This is the last gear in a clock's ornamental drive, and it must hand its motion to an axle outside the case. Heights run rearward from the outside of the case's floor.

- The axle's head is an 8 mm hexagon, from −9 to −5.5, on the gear's own axis. The closed drive is pushed onto it and must come off again.
- The ABS floor has a 12.6 mm bearing bore from 0 to 4.8.
- The ABS cover has a 2.5 mm bearing bore from 16.2 to 19.5.
- A nylon pinion drives the gear at 19.8 mm centres: 11 teeth, module 0.6, 20 degrees, shifted +0.35, from 3.7 to 10.2. The reduction is 5:1.
- On the pinion's axis, a wheel 33.8 mm across turns between 10.2 and 12.2.

Output is 4 rpm with up to 40 N mm at stall, dry and continuous. Yearly need: 20,000.

I make wheel, socket and shaft as one acetal moulding, so there is no joint to slip, and acetal runs dry against both nylon and ABS. The 5:1 stage gives 55 teeth. They are shifted by −0.35 to match the pinion at these centres.

The toothed wheel is 2.5 mm thick and starts at 5, which leaves 0.2 mm over the floor's bearing. In front of it a 12.5 mm socket runs through the floor and reaches −8.5. Its hexagon is 8.3 mm across flats at the mouth and overlaps the head by 3 mm. The 0.3 mm of play lets it slip on and take up a small misalignment.

Behind the wheel the shaft is slim, 3.9 mm at its root. The neighbouring wheel comes within 2.9 mm of this axis, so about 1 mm stays free. A 2.4 mm pivot, 2.8 long, runs in the cover, with its shoulder 0.2 mm short of the bearing.

CAD program (FreeCAD, mm):

```python
"""Output gear. Its socket runs in the floor of the case, its pivot in the cover."""

from math import acos, cos, degrees, pi, radians, sin, tan
import FreeCAD as App
import Part
from FreeCAD import Vector


def polar(r, angle, z=0):
    return Vector(r * cos(radians(angle)), r * sin(radians(angle)), z)


BOARD = 9
SEAT_DEPTH = 4.5
DRAFT = 1
FINE_DRAFT = 0.5
AXLE_FOOT = 4.5
AXLE_HEAD_AF = 8
EDGE = 0.5
SLEEVE_EDGE = 0.3
SEAT = BOARD - SEAT_DEPTH
FINE = 0.6
FINE_BACKLASH = 0.15
SHIFT = 0.35
GEAR_Z = 55
OUTPUT_FROM, OUTPUT_T, SOCKET_D, SOCKET_AF, SOCKET_END = 5, 2.5, 12.5, AXLE_HEAD_AF + 0.3, -SEAT - AXLE_FOOT + EDGE
ARBOR_D = 3.9
ARBOR_TO = 16
PIVOT_D = 2.4
PIVOT_L = 2.8


def involute(module, count, thinning=0, shift=0, dedendum=1.25):
    """Gear outline, 20 degrees, with a tooth on +x."""
    pitch, pressure = module * count / 2, radians(20)
    base, root, tip = pitch * cos(pressure), pitch - (dedendum - shift) * module, pitch + (1 + shift) * module
    roll = lambda r: tan(acos(min(base / r, 1))) - acos(min(base / r, 1))
    thick = module * (pi / 2 + 2 * shift * tan(pressure)) - thinning
    flank = [(r, degrees(thick / 2 / pitch + roll(pitch) - roll(r))) for r in (root, pitch + shift * module, tip)]
    outline = []
    for k in range(count):
        rise, fall, then = ([polar(r, 360 * n / count + side * a) for r, a in flank] for n, side in ((k, -1), (k, 1), (k + 1, -1)))
        outline += [
            Part.Arc(rise[0], rise[1], rise[2]).toShape(),
            Part.Arc(rise[2], polar(tip, 360 * k / count), fall[2]).toShape(),
            Part.Arc(fall[2], fall[1], fall[0]).toShape(),
            Part.Arc(fall[0], polar(root, 360 * (k + 0.5) / count), then[0]).toShape(),
        ]
    return Part.Wire(outline)


def hexagon_wire(across_flats, z):
    points = [polar(across_flats / 2 / cos(radians(30)), 60 * k, z) for k in range(6)]
    return Part.makePolygon(points + points[:1])


gear = Part.Face(involute(FINE, GEAR_Z, FINE_BACKLASH, -SHIFT)).extrude(Vector(0, 0, OUTPUT_T))
gear.translate(Vector(0, 0, OUTPUT_FROM))

socket_l = OUTPUT_FROM - SOCKET_END
socket = Part.makeCone(
    SOCKET_D / 2 - socket_l * tan(radians(FINE_DRAFT)),
    SOCKET_D / 2,
    socket_l,
    Vector(0, 0, SOCKET_END),
)
hexagon = Part.makeLoft(
    [
        hexagon_wire(SOCKET_AF, SOCKET_END),
        hexagon_wire(SOCKET_AF - 2 * socket_l * tan(radians(FINE_DRAFT)), OUTPUT_FROM),
    ],
    True,
    True,
)

arbor_l = ARBOR_TO - OUTPUT_FROM - OUTPUT_T
arbor = Part.makeCone(
    ARBOR_D / 2,
    ARBOR_D / 2 - arbor_l * tan(radians(DRAFT)),
    arbor_l,
    Vector(0, 0, OUTPUT_FROM + OUTPUT_T),
)

pivot = Part.makeCylinder(PIVOT_D / 2, PIVOT_L, Vector(0, 0, ARBOR_TO))
pivot = pivot.makeChamfer(SLEEVE_EDGE, [e for e in pivot.Edges if e.BoundBox.ZMin > ARBOR_TO + PIVOT_L / 2])

result = gear.fuse(socket).cut(hexagon).fuse(arbor).fuse(pivot).removeSplitter()
Part.show(result)
```
